This clear cover closes the outer end of a drone's arm over a signal lamp, and keeps out rain. It fits a metal sleeve of 44 mm outside diameter with a 34 mm bore, 11 mm deep; at the bottom lies the lamp's round board, 33.5 mm across and 1.6 mm thick, on an O-ring that must be squeezed by 0.3 mm, with a flat 15.5 mm from its centre that must always face up. Two M3 threads cross the sleeve's wall on opposite sides, 5 mm in from its end and at right angles to the flat's direction. The lamp should be seen from the side as well as from ahead, and 480 covers are needed each year.

One moulding can let light out, press the board and keep it from turning. I choose polycarbonate, which is clear and stands knocks at the arm's tip.

A spigot reaches 9.4 mm into the bore and ends on the board, so a seated lens squeezes the O-ring. That ring keeps rain out of the arm, but nothing seals the head, the spigot or the screw holes, and water can creep past them to the lamp's face. I therefore ask the board's designer for a coat of clear circuit-board lacquer on that side, 0.05 mm thick and fully dry before the lens goes in. It covers the middle 29 mm and leaves the rim bare, where the spigot presses, so that it doesn't lift the lens; that rim must carry no copper. The spigot is 33.9 mm across at the top and tapers slightly to leave the mould. At its foot a lug 5 mm wide and 1.4 mm deep lies against the board's flat and keys it. Lens and board together would also fit upside down, so the fitter sets the lug at the top.

Outside, a 39 mm head stands 9 mm proud, so the lamp shows from the side. Two shallow ring grooves in its face spread the light. The front is 2.2 mm thick.

Two 3.2 mm cross holes take the tips of the M3 screws as pins. The fitter presses the lens home while the screws go in. The holes lie 4.9 mm below the head, 0.1 mm nearer to it than the threads, so that the screws bear on the holes' inner edges and hold the lens seated. Level with the threads, their 0.2 mm of play would let the O-ring push the lens out by 0.1 mm, which would leave a squeeze of 0.2 mm instead of 0.3 mm. They are drilled after moulding, so the tool needs no side cores. The screws must go in without threadlocker, which can crack polycarbonate; a nylon patch on their threads keeps them from working loose instead.

The part in CadQuery (millimetres):

```python
"""Lamp lens."""

import math
import cadquery as cq

SLEEVE_X = (-47, 47)
LENS_SCREW_X = 42
LAMP_SEAT_D = 34
LAMP_SEAT_X = 36
LAMP_BOARD_T = 1.6
LAMP_FLAT, LAMP_KEY = 15.5, (1, 5, 1.4)  # a lug on the lens lies on the board's flat
LENS_D, LENS_H, LENS_WALL = 39, 9, 2.2


def tan(a):
    return math.tan(math.radians(a))


def lens_blank(draft=1.5):
    """z = 0 lies on the sleeve's end; +z points outward along the arm, and +x, where the lug lies, points up."""
    foot, r = LAMP_SEAT_X + LAMP_BOARD_T - SLEEVE_X[1], LAMP_SEAT_D / 2 - 0.05
    section = (
        cq.Sketch()
        .polygon([(0, LENS_H), (LENS_D / 2 - LENS_H * tan(3), LENS_H), (LENS_D / 2, 2), (LENS_D / 2, 0), (r, 0), (r + foot * tan(draft / 2), foot), (r - LENS_WALL + 0.3, foot),
                  (r - LENS_WALL - 0.1, LENS_H - LENS_WALL), (0, LENS_H - LENS_WALL), (0, LENS_H)])
        .vertices(cq.NearestToPointSelector((LENS_D / 2, LENS_H, 0)))
        .chamfer(1.5)
        .reset()
    )
    for x in (5, 11):  # rings that spread the light
        section = section.polygon([(x - 1.3, LENS_H), (x, LENS_H - 0.7), (x + 1.3, LENS_H), (x - 1.3, LENS_H)], mode="s")
    lug = cq.Workplane("XY", origin=(LAMP_FLAT + 0.15, 0, foot - LAMP_KEY[2])).box(*LAMP_KEY, centered=(False, True, False))
    return cq.Workplane("XZ").placeSketch(section).revolve(360, (0, 0, 0), (0, 1, 0)).union(lug)


# 0.1 outward of the threads, so that the screws hold the lens seated
screw_holes = (
    cq.Workplane("XZ", origin=(0, 0, LENS_SCREW_X + 0.1 - SLEEVE_X[1]))
    .circle(3.2 / 2)
    .extrude(LENS_D, both=True)
)

result = lens_blank().cut(screw_holes)
```
